Springs spin a camshaft to shut a breaker in about 50 ms, and this cam turns that motion into a push on a toggle. It sits on a 22 mm hexagon and works a roller 20 mm in diameter and 12.4 mm long. The links beside the roller are 12.6 mm apart, and the cam passes between them.

Count angles from the charged position, where a flat of the hexagon faces the roller, whose centre is 26.1 mm from the shaft's axis. As it is pushed out, the roller also moves 11° round the shaft, the way the shaft turns. The centre must be out at 56.9 mm before the springs are spent at 173°, and stay there while the shaft runs on a few degrees. The contacts should arrive without being flung past shut, and a sudden push could lift the toggle's latch.

The handle may turn the shaft on to 360° before a trip, to charge the springs, and the contacts must then stay shut. After a trip, too, the handle turns the shaft on to 360°. There the roller must drop back so that the toggle can reset. Expect up to 5 kN on the roller, an estimate. Make 1,000 a year.

The rim starts at 15.6 mm radius, which leaves 0.5 mm under the waiting roller, and rises to 46.9 mm. On the rim the rise ends at 165°, but the roller has moved 11° on by then, so it gets there when the shaft has turned 176°, 3° after the springs are spent. At 173° its centre is still 0.01 mm short of 56.9 mm: before the cam is made, end the rise at 161°, which the roller reaches at 172°. The rise is steepest between 35 and 55°, at 0.44 mm per degree, then eases off gradually, so the contacts finish on their momentum and aren't flung past shut.

From 165 to 357° the radius is constant. It holds the contacts shut while the shaft runs on and while the springs are charged again: with the shaft at 360° and the contacts shut, the roller stands at 360 - 11 = 349° on the rim. At the end a notch of 11.5 mm radius lets the 20 mm roller drop in.

The cam is 10 mm thick, 1.3 mm clear of each link. Contact pressure is about 0.418 x √(5,000 x 206,000 / (10 x 8.2)) = 1,480 MPa, so I use case-hardened 16MnCr5: a hard track on a tough core. With a flat of the hexagon facing the low point, 4.6 mm of metal remains there.

The blank is laser-cut and the track milled, held by two 6.6 mm screw holes. The constant part is ground after hardening, because it sets how far the contacts close.

The model, in FreeCAD:

```python
"""Closing cam. Its dwell keeps the contacts shut while the camshaft swings on and the springs are charged again; tripped, the roller drops into the notch.

It is drawn charged, with the shaft's axis along x through the origin. The rim's 0° faces the waiting roller, 149° from +y toward +z, and the shaft turns the other way.
MAIN, LATCH and CAM are the linkage's pivots (y, z), measured from the breaker's own origin."""

import math
import FreeCAD as App
import Part
from FreeCAD import Vector

RUN = 0.08
MAIN = (235, 250)
MAIN_SWING = 50
DRIVE_R = 45
DRIVE_ANGLE = 40
DRIVE_LINK = 74
GUIDE_LINK = 67
CAM_T = 10
ROLLER_D = 20
LATCH = (315, 301)
LATCH_ARM = 46
LATCH_SPARE = 1
CAM = (322, 198)
CAM_HEX = 22
HEX_CORNER = 0.6
CAM_SCREWS = [(30, a) for a in (110, 270)]
CAM_HIGH, CAM_RISE, CAM_EDGE, CAM_SPARE = 46.9, (2, 165), 357, 0.5  # closing takes 25 J of the springs' 41
CAM_SLOPES = (CAM_RISE[0], 0), (35, 1), (55, 1), (85, 0.35), (120, 0.2), (CAM_RISE[1], 0)  # angle, and share of the steepest slope, which changes evenly between them


def polar(centre, radius, angle):
    return centre[0] + radius * math.cos(math.radians(angle)), centre[1] + radius * math.sin(math.radians(angle))


def heading(a, b):
    return math.degrees(math.atan2(b[1] - a[1], b[0] - a[0]))


def knee(a, from_a, b, from_b, side):
    """Where two links from a and b meet: left of the line from a to b if side is 1."""
    span = math.dist(a, b)
    return polar(a, from_a, heading(a, b) + side * math.degrees(math.acos((from_a**2 + span**2 - from_b**2) / (2 * from_a * span))))


O = (0, 0)
DRIVE_PIN = polar(MAIN, DRIVE_R, DRIVE_ANGLE)
CLOSED_KNEE = knee(CAM, CAM_HIGH + ROLLER_D / 2, polar(MAIN, DRIVE_R, DRIVE_ANGLE + MAIN_SWING), DRIVE_LINK, 1)
SEATED_PIN = knee(LATCH, LATCH_ARM, CLOSED_KNEE, GUIDE_LINK, 1)
LATCH_PIN = polar(LATCH, LATCH_ARM, heading(LATCH, SEATED_PIN) + LATCH_SPARE)
KNEE = knee(DRIVE_PIN, DRIVE_LINK, LATCH_PIN, GUIDE_LINK, -1)
CAM_LOW, CAM_START = math.dist(CAM, KNEE) - ROLLER_D / 2 - CAM_SPARE, heading(CAM, KNEE)


def cam_radius(angle):
    """Never so steep that the roller lifts the toggle's latch; it eases off so slowly that the poles aren't flung past shut, and then is level."""
    def risen(to):
        spans = ((min(max(to, a0), a1) - a0, s0, (s1 - s0) / (a1 - a0)) for (a0, s0), (a1, s1) in zip(CAM_SLOPES, CAM_SLOPES[1:]))
        return sum(run * (slope + change * run / 2) for run, slope, change in spans)

    return CAM_LOW + (CAM_HIGH - CAM_LOW) * risen(angle) / risen(CAM_RISE[1])


def on_side(point):
    """The point (y, z) on the cam's side at -x."""
    return Vector(-CAM_T / 2, *point)


CAM_FOOT = polar(O, CAM_LOW, CAM_START)
CAM_NOTCH, CAM_LIP, NOTCH_R = polar(CAM_FOOT, ROLLER_D / 2 + 1.5, CAM_START), polar(O, CAM_HIGH, CAM_START + CAM_EDGE), ROLLER_D / 2 + 1.5
CAM_THROAT = knee(CAM_NOTCH, NOTCH_R, CAM_LIP, math.sqrt(math.dist(CAM_NOTCH, CAM_LIP) ** 2 - NOTCH_R**2), -1)


def rim(a0, a1, steps):
    return [on_side(polar(O, cam_radius(a), CAM_START + a)) for a in (a0 + (a1 - a0) * k / steps for k in range(steps + 1))]


thickness = Vector(CAM_T, 0, 0)
rise = Part.BSplineCurve()
rise.interpolate(rim(*CAM_RISE, 40))
low, dwell = (Part.Arc(*rim(*ends, 2)) for ends in ((0, CAM_RISE[0]), (CAM_RISE[1], CAM_EDGE)))
notch = (
    Part.LineSegment(on_side(CAM_LIP), on_side(CAM_THROAT)),
    Part.Arc(on_side(CAM_THROAT), on_side(polar(CAM_NOTCH, NOTCH_R, CAM_START - 120)), on_side(CAM_FOOT)),
)
profile = Part.Wire([curve.toShape() for curve in (low, rise, dwell, *notch)])
cam = Part.Face(profile).extrude(thickness)
lip = Vector(0, *CAM_LIP)
cam = cam.makeFillet(1, [e for e in cam.Edges if (e.CenterOfMass - lip).Length < 0.01])

hex_radius = (CAM_HEX + RUN) / 2 / math.cos(math.pi / 6)
corners = [on_side(polar(O, hex_radius, 60 * k)) for k in range(6)]
hexagon = Part.Face(Part.makePolygon(corners + corners[:1])).extrude(thickness)
hexagon = hexagon.makeFillet(HEX_CORNER, [e for e in hexagon.Edges if e.BoundBox.XLength > CAM_T / 2])
screws = [Part.makeCylinder(6.6 / 2, CAM_T, on_side(polar(O, r, CAM_START + a)), Vector(1, 0, 0)) for r, a in CAM_SCREWS]

result = cam.cut([hexagon, *screws])
Part.show(result)
```
